Hold a nozzle's baffle at a fixed distance from its support. That distance sets the water gap, so it must not depend on how far somebody turns a thread.

Measure forward from the support's front face. The support is aluminium, 26 mm thick, and tapped M14 × 1.5 right through. The baffle's back face belongs at 40 mm; the baffle is 19 mm thick and has a 14.1 mm bore. In front of it come 5.5 mm of washers and a stainless M14 × 1.5 dome nut with 16 mm of thread in an 18 mm deep hole.

Water at 1.6 MPa pulls on the baffle with up to 13.6 kN. The rod stands in fast fresh water and must not rust, since the depot takes it apart. 200 a year.

The gap must come from faces, not from threads. So the rod has a 20 mm shank exactly 40 mm long, with a shoulder at each end: one seats on the support, and the baffle is clamped against the other. It is turned from 304, which stands in water. Dry, it could seize in the wet aluminium and gall in the stainless nut, so both threads are set with medium thread lock, which keeps the water out and still yields to a spanner.

Both ends are 14 mm. The rear thread reaches 24 mm into the support and stops 2 mm inside its back face. In front, 14 mm of plain diameter centres the baffle, and the thread runs on to 79.5 mm, 15 mm into the nut and short of the dome's floor.

Next to the rear shoulder, and between plain seat and front thread, 4 mm reliefs of 11.7 mm diameter let the threading tool run out, so the shoulder seats fully. They are the weakest sections: 13,600 / (π/4 × 11.7²) = 126 MPa, against a yield of about 200 MPa for 304.

The shank is round, and no spanner can hold it while the rear shoulder is tightened or the nut is undone. Flats on the shank would not serve for the nut: by then the nozzle's seat surrounds the shank and the baffle covers it. So the rod's rear end has a hexagon socket, 8 mm across flats and 8 mm deep. With the nozzle off its pipe, a long key reaches it from behind. The socket is broached in a drilled hole of 8.2 mm, which runs 2 mm deeper to take the chips.

The socket leaves 60 mm² inside the thread, but only 8 of the 20 mm of thread lie behind its floor, so that section carries at most 8/20 of the pull: 5,440 / 60 = 91 MPa. At the end of the drilled hole, 63 mm² carry at most 10/20: 6,800 / 63 = 108 MPa. Both are less than in the reliefs.

The model, in CadQuery:

```python
"""Baffle rod. z runs forward along the jet, and the support's front face is at z = 377 (SEAT_REAR)."""

import math

import cadquery as cq

EDGE = 0.5  # broken edges and lead-ins
SUPPORT_Z = 351
SUPPORT_L = 26
SEAT_REAR = SUPPORT_Z + SUPPORT_L
BAFFLE_BACK = 417
ROD_D = 20
ROD_THREAD = 14
ROD_REAR = 353
ROD_FRONT = 456.5
ROD_RELIEF_D, ROD_RELIEF_W, ROD_SEAT_END = 11.7, 4, 431
SOCKET_AF, SOCKET_L = 8, 8  # the hexagon socket in the rear end, for a long key from behind
SOCKET_DRILL_D, SOCKET_DRILL_L = 8.2, 10  # drilled before the socket is broached, and deeper, to take the chips


def cylinder(diameter, start, end, chamfer):
    """A round piece along z, with both ends chamfered."""
    return (
        cq.Workplane("XY", origin=(0, 0, start))
        .circle(diameter / 2)
        .extrude(end - start)
        .faces("<Z or >Z")
        .edges()
        .chamfer(chamfer)
    )


def groove(root, outside, middle, width):
    return (
        cq.Workplane("XY", origin=(0, 0, middle - width / 2))
        .circle((outside + 1) / 2)
        .circle(root / 2)
        .extrude(width)
    )


rod = cylinder(ROD_THREAD, ROD_REAR, ROD_FRONT, 1.5).union(cylinder(ROD_D, SEAT_REAR, BAFFLE_BACK, EDGE))
for z in (SEAT_REAR - ROD_RELIEF_W / 2, ROD_SEAT_END + ROD_RELIEF_W / 2):
    rod = rod.cut(groove(ROD_RELIEF_D, ROD_THREAD, z, ROD_RELIEF_W))

# the socket's drilled hole, with the drill's point, and its hexagon
drill_end = ROD_REAR + SOCKET_DRILL_L
drill = (
    cq.Workplane("XZ")
    .polyline([
        (0, ROD_REAR),
        (SOCKET_DRILL_D / 2, ROD_REAR),
        (SOCKET_DRILL_D / 2, drill_end),
        (0, drill_end + 0.3 * SOCKET_DRILL_D),
    ])
    .close()
    .revolve(360, (0, 0), (0, 1))
)
socket = (
    cq.Workplane("XY", origin=(0, 0, ROD_REAR))
    .polygon(6, SOCKET_AF / math.cos(math.pi / 6))
    .extrude(SOCKET_L)
)

result = rod.cut(drill).cut(socket)
```
